A centrifuge motor reaches up through the floor of its chilled steel bowl and wobbles on soft mounts. Please design the seal between the two. It keeps spills out of the machine and damp air out of the bowl, and must let the motor move.

Heights are from the floor's upper face, radii from the motor's axis. The floor is 0.8 mm sheet with a Ø96 hole. The motor is Ø84 and its top is 11 mm up. A groove runs round it from 6 to 9 mm up, Ø81 at the bottom. A cover comes down over the motor to 11.3 mm, between Ø85 and Ø90.

Below the floor, foam begins at radius 53. Above it, the drain begins at radius 63. The seal goes in from above, when bowl and motor are already in place.

It meets melt water, detergent and 70% ethanol. We need 2,000 a year.

The seal has to grip a fixed bowl and a moving motor, so it is a soft ring moulded in EPDM, which stands water, detergent and ethanol.

At the motor, a Ø80 bead is stretched into the Ø81 groove. At the bowl, a slot of Ø96.6 is pressed into the Ø96 hole, with a lip on either side of the sheet. The lower lip reaches only 3 mm past the hole's edge, because it must be folded through from above. The upper lip reaches 8 mm. It slopes outward to shed water and ends 7 mm short of the drain.

A web about 2 mm thick joins the two grips. Below the bead the bore opens to Ø92, which leaves 4 mm round the motor for its wobble. The top ends level with the motor, 0.3 mm under the cover.

The bore is narrowest at the bead and widens both ways, so the mould's cores draw out upward and downward.

The part in CadQuery (millimetres):

```python
"""Boot. The motor's axis is x = y = 0, and the upper face of the bowl's floor lies at z = 130."""

import cadquery as cq

BOWL_T = 0.8
BOWL_FLOOR = 130
BOOT_R = 48
MOTOR_TOP = 141

BOOT = [(41.5, MOTOR_TOP), (41.5, 139), (40, 139), (40, 136), (44, 136), (46, 133.5), (46, 127.2), (51, 127.2), (51, BOWL_FLOOR - BOWL_T), (BOOT_R + 0.3, BOWL_FLOOR - BOWL_T),
        (BOOT_R + 0.3, BOWL_FLOOR), (56, BOWL_FLOOR), (56, 131), (BOOT_R, 132.5), (BOOT_R, 134.5), (46, 137), (46, MOTOR_TOP)]  # its bead is stretched into the motor's groove

result = (
    cq.Workplane("XZ")
    .polyline(BOOT)
    .close()
    .revolve(360, (0, 0, 0), (0, 1, 0))
    .faces(">Z")
    .edges(cq.selectors.RadiusNthSelector(-1))
    .fillet(0.8)
)
```
